- Middle of a 40 × 20 mm servo case, Z 11 to 28 (mm from the case's centre; Z from its underside); 3,000 a year, splashed outdoors.
- M2 screws at (±18, ±8), up to 4.3 deep, from both ends.
- Gear plate above Z 26: oval, R8.98 about X ±10, to be centred; boss Ø15.4 at X 10 down to Z 23.7.
- Wheels: Ø14.75, X −1.4, Z 23–24, foot Ø2.8 to Z 22.55; Ø15.6, X −10.8, Z 24.3–25.7.
- Motor Ø17 from below: X −10, face Z 22.2, pilot Ø6 × 0.5, M1.6 threads at Y ±5.5; 35 mN·m.
- Magnet holder Ø4.9 turning at X 10 above Z 18.6.
- Sensor board, X 1.7–15.6, Y ±8.2, top Z 15.84, M1.6 screws at (4.5, ±5.7); main board, top Z 3.8, at (−0.6, ±6).
- Cover: rebate R9.4 about X ±10, gasket squeezed at Z 10.
- Rubber lead boot, neck 7 × 4.4, end wall X 20, Z 13.

This piece ties the motor's axis to the gears', so the gear plate's register and the motor's pilot hole are milled in one clamping. The rooms below follow in a second. It is 6061-T6, anodised against the wet.

The R9 register leaves 0.02 mm a side round the plate and a 1 mm wall. Under it the well has two floors. The one at Z 24 leaves 1.8 mm over the motor for countersunk screws; the one at Z 22.8 makes room for the lower wheel. A Ø3 nest holds that wheel's foot.

The motor's bore is 17.1 mm, which leaves 1.45 mm of wall, or 1.05 mm under the outer grooves. Beside it, two ledges carry the sensor board and two Ø3.6 posts reach down to the main board. A Ø7 hole clears the magnet holder.

A spigot of R9.37 enters the cover's rebate and presses the gasket. The boot's slot is open downward, so boot and lead go in already joined.

The part in FreeCAD (millimetres):

```python
"""Middle case."""

import math
import FreeCAD as App
import Part
from FreeCAD import Vector

LENGTH = 40
WIDTH = 20
CORNER_R = 1.5
UPPER_SEAM, SEAM_BREAK = 28, 0.1  # also the upper face of the gear deck
LOWER_SEAM = 11  # at the lower edge of the lowest groove
GROOVES, GROOVE_W, GROOVE_PITCH, GROOVE_DEPTH = 5, 1.5, 3, 0.4
SCREW_X, SCREW_Y = 36, 16
LEAD_IN, SMALL_LEAD_IN = 0.3, 0.15
OUTPUT_X = 10
LAST_CENTRES, INNER_CENTRES, FIRST_CENTRES = 11.4, 9.4, 8.6
MIDDLE_X = OUTPUT_X - LAST_CENTRES  # the first and the third gear
SECOND_X, MOTOR_X = MIDDLE_X - INNER_CENTRES, MIDDLE_X - FIRST_CENTRES
M1_6 = {"d": 1.6, "pitch": 0.35, "core": 1.25, "clear": 1.8}
M2 = {"d": 2, "pitch": 0.4, "core": 1.6, "clear": 2.2}
DRILL_POINT = 140
TAP_RUN_OUT = 2.5  # pitches of drilled hole under each thread
CASE_THREAD = 5.2
BOARD_THREAD = 3.8
OVAL_CENTRES = 20
REGISTER_R = 9
WELL_R, SECOND_FLOOR, FIRST_FLOOR = 7.95, 24, 22.8  # the well under the deck holds the two fast stages
JOINT_PLAY = 0.03  # a side, off the spigot
REBATE_R = 9.4
SPIGOT_R, SPIGOT_Z = REBATE_R - JOINT_PLAY, 10
BAY_R, BAY_X0, BAY_X1, BAY_CORNER_R, BAY_TOP = 8.5, 1.4, 17, 2.7, 22
POST_D, POST_X, POST_Y = 3.6, -0.6, 6
SENSOR_ROOM_X0, SENSOR_ROOM_W, SENSOR_SCREW_X, SENSOR_SCREW_Y = 6.3, 7.4, 4.5, 5.7
DECK_Z = 26
MOTOR_FACE = 22.2
MOTOR_BORE = 17.1
PILOT_D = 6
MOTOR_SCREW_Y, MOTOR_SINK_D = 5.5, 3.6
FOOT_H = 0.45
NEST_D = 3
FIRST_WHEEL_Z = 23
NEST_FLOOR = FIRST_WHEEL_Z - FOOT_H
BOARD_T = 1
MAIN_BOARD_Z = 2.8
MAIN_BOARD_TOP = MAIN_BOARD_Z + BOARD_T
HEADER_PITCH = 2.54
SOCKET_H = 8.5
SENSOR_Z = MAIN_BOARD_TOP + SOCKET_H + HEADER_PITCH
SENSOR_TOP = SENSOR_Z + BOARD_T
CARRIER_HOLE = 7
LEAD_Z = 13
BOOT_SLOT_W = 6.6
BOOT_SLOT_H = 2 * (LEAD_Z - LOWER_SEAM)
UP, DOWN = Vector(0, 0, 1), Vector(0, 0, -1)
CASE_SCREWS = [(i * SCREW_X / 2, j * SCREW_Y / 2) for i in (-1, 1) for j in (-1, 1)]
MOTOR_SCREWS = [(MOTOR_X, j * MOTOR_SCREW_Y) for j in (-1, 1)]
SENSOR_SCREWS = [(SENSOR_SCREW_X, j * SENSOR_SCREW_Y) for j in (-1, 1)]
POSTS = [(POST_X, j * POST_Y) for j in (-1, 1)]


def slot(x0, x1, radius, z):
    """A face with round ends centred on x0 and x1."""
    return Part.Face(Part.Wire([
        Part.LineSegment(Vector(x0, -radius, z), Vector(x1, -radius, z)).toShape(),
        Part.Arc(Vector(x1, -radius, z), Vector(x1 + radius, 0, z), Vector(x1, radius, z)).toShape(),
        Part.LineSegment(Vector(x1, radius, z), Vector(x0, radius, z)).toShape(),
        Part.Arc(Vector(x0, radius, z), Vector(x0 - radius, 0, z), Vector(x0, -radius, z)).toShape(),
    ]))


def oval(radius, z):
    return slot(-OVAL_CENTRES / 2, OVAL_CENTRES / 2, radius, z)


def upright_edges(part):
    return [e for e in part.Edges if e.BoundBox.ZLength > 1]


def case_block(z, height, inset=0):
    length, width = LENGTH - 2 * inset, WIDTH - 2 * inset
    block = Part.makeBox(length, width, height, Vector(-length / 2, -width / 2, z))
    return block.makeFillet(CORNER_R - inset, upright_edges(block))


def well_outline(x, z):
    """From the gear on that axis to the output."""
    return slot(x, OUTPUT_X, WELL_R, z)


def bay(z, height, x0=BAY_X0, width=WIDTH):
    """The room for the electronics, beside the motor. Above the sensor board it leaves two ledges that carry it."""
    room = oval(BAY_R, z).extrude(UP * height)
    room = room.common(Part.makeBox(BAY_X1 - x0, width, height, Vector(x0, -width / 2, z)))
    corners = [e for e in upright_edges(room) if abs(e.CenterOfMass.x - OUTPUT_X) > 1]
    return room.makeFillet(BAY_CORNER_R, corners)


def drilled_depth(thread, depth):
    return depth + TAP_RUN_OUT * thread["pitch"]


def drill_cone(d):
    return d / 2 / math.tan(math.radians(DRILL_POINT / 2))


def tapped_hole(thread, depth, mouth, direction):
    """What tap drill and tap take away, from the mouth inwards."""
    core = drilled_depth(thread, depth)
    core_r = thread["core"] / 2
    tap = Part.makeCylinder(thread["d"] / 2, depth, mouth, direction)
    drill = Part.makeCylinder(core_r, core, mouth, direction)
    point = Part.makeCone(core_r, 0, drill_cone(thread["core"]), mouth + direction * core, direction)
    return tap.fuse([drill, point])


def seat(d, depth, mouth, direction, lead=LEAD_IN):
    """A flat-bottomed bore with its lead-in, from the mouth inwards."""
    bore = Part.makeCylinder(d / 2, depth, mouth, direction)
    return bore.fuse(Part.makeCone(d / 2 + lead, d / 2, lead, mouth, direction))


def edges_at(part, z):
    return [e for e in part.Edges if abs(e.BoundBox.ZMin - z) < 1e-4 and e.BoundBox.ZLength < 1e-4]


# Body with its cooling grooves
case = case_block(LOWER_SEAM, UPPER_SEAM - LOWER_SEAM)
case = case.makeChamfer(SEAM_BREAK, edges_at(case, UPPER_SEAM))
for k in range(GROOVES):
    z = LOWER_SEAM + k * GROOVE_PITCH
    groove = Part.makeBox(LENGTH + 2, WIDTH + 2, GROOVE_W, Vector(-LENGTH / 2 - 1, -WIDTH / 2 - 1, z))
    case = case.cut(groove.cut(case_block(z, GROOVE_W, GROOVE_DEPTH)))

# Register for the deck, the well under it, and the first gear's nest
case = case.cut(oval(REGISTER_R, DECK_Z).extrude(UP * (UPPER_SEAM - DECK_Z)))
top = max(case.Faces, key=lambda f: f.CenterOfMass.z)
rim = [w for w in top.Wires if not w.isSame(top.OuterWire)][0]
case = case.makeChamfer(LEAD_IN, rim.Edges)
for x, floor in ((SECOND_X, SECOND_FLOOR), (MIDDLE_X, FIRST_FLOOR)):
    case = case.cut(well_outline(x, floor).extrude(UP * (DECK_Z - floor)))
case = case.cut(Part.makeCylinder(NEST_D / 2, FIRST_FLOOR - NEST_FLOOR, Vector(MIDDLE_X, 0, NEST_FLOOR)))

# Spigot for the bottom cover and posts for the main board
spigot = oval(SPIGOT_R, SPIGOT_Z).extrude(UP * (LOWER_SEAM - SPIGOT_Z))
spigot = spigot.makeChamfer(SMALL_LEAD_IN, edges_at(spigot, SPIGOT_Z))
case = case.fuse(spigot)
for x, y in POSTS:
    case = case.fuse(Part.makeCylinder(POST_D / 2, SPIGOT_Z - MAIN_BOARD_TOP, Vector(x, y, MAIN_BOARD_TOP)))
case = case.removeSplitter()

# Motor pocket, pilot hole and countersunk screw holes
case = case.cut(seat(MOTOR_BORE, MOTOR_FACE - SPIGOT_Z, Vector(MOTOR_X, 0, SPIGOT_Z), UP, SMALL_LEAD_IN))
case = case.cut(seat(PILOT_D, SECOND_FLOOR - MOTOR_FACE, Vector(MOTOR_X, 0, MOTOR_FACE), UP, SMALL_LEAD_IN))
for x, y in MOTOR_SCREWS:
    sink = (MOTOR_SINK_D - M1_6["clear"]) / 2
    case = case.cut(seat(M1_6["clear"], SECOND_FLOOR - MOTOR_FACE, Vector(x, y, SECOND_FLOOR), DOWN, sink))

# Electronics bay, with the magnet carrier's hole in its roof
case = case.cut(bay(SPIGOT_Z, SENSOR_TOP - SPIGOT_Z))
case = case.cut(bay(SENSOR_TOP, BAY_TOP - SENSOR_TOP, x0=SENSOR_ROOM_X0))
case = case.cut(bay(SENSOR_TOP, BAY_TOP - SENSOR_TOP, width=SENSOR_ROOM_W))
case = case.cut(Part.makeCylinder(CARRIER_HOLE / 2, FIRST_FLOOR - BAY_TOP, Vector(OUTPUT_X, 0, BAY_TOP)))

# Tapped holes
for z, direction, places, thread, depth in (
    (UPPER_SEAM, DOWN, CASE_SCREWS, M2, CASE_THREAD),
    (LOWER_SEAM, UP, CASE_SCREWS, M2, CASE_THREAD),
    (SENSOR_TOP, UP, SENSOR_SCREWS, M1_6, BOARD_THREAD),
    (MAIN_BOARD_TOP, UP, POSTS, M1_6, BOARD_THREAD),
):
    for x, y in places:
        case = case.cut(tapped_hole(thread, depth, Vector(x, y, z), direction))

# Slot for the cable boot
boot_l = 2 * (LENGTH / 2 - BAY_X1)
case = case.cut(Part.makeBox(boot_l, BOOT_SLOT_W, LOWER_SEAM + BOOT_SLOT_H - SPIGOT_Z, Vector(BAY_X1 - boot_l / 2, -BOOT_SLOT_W / 2, SPIGOT_Z)))

result = case.removeSplitter()
Part.show(result)
```
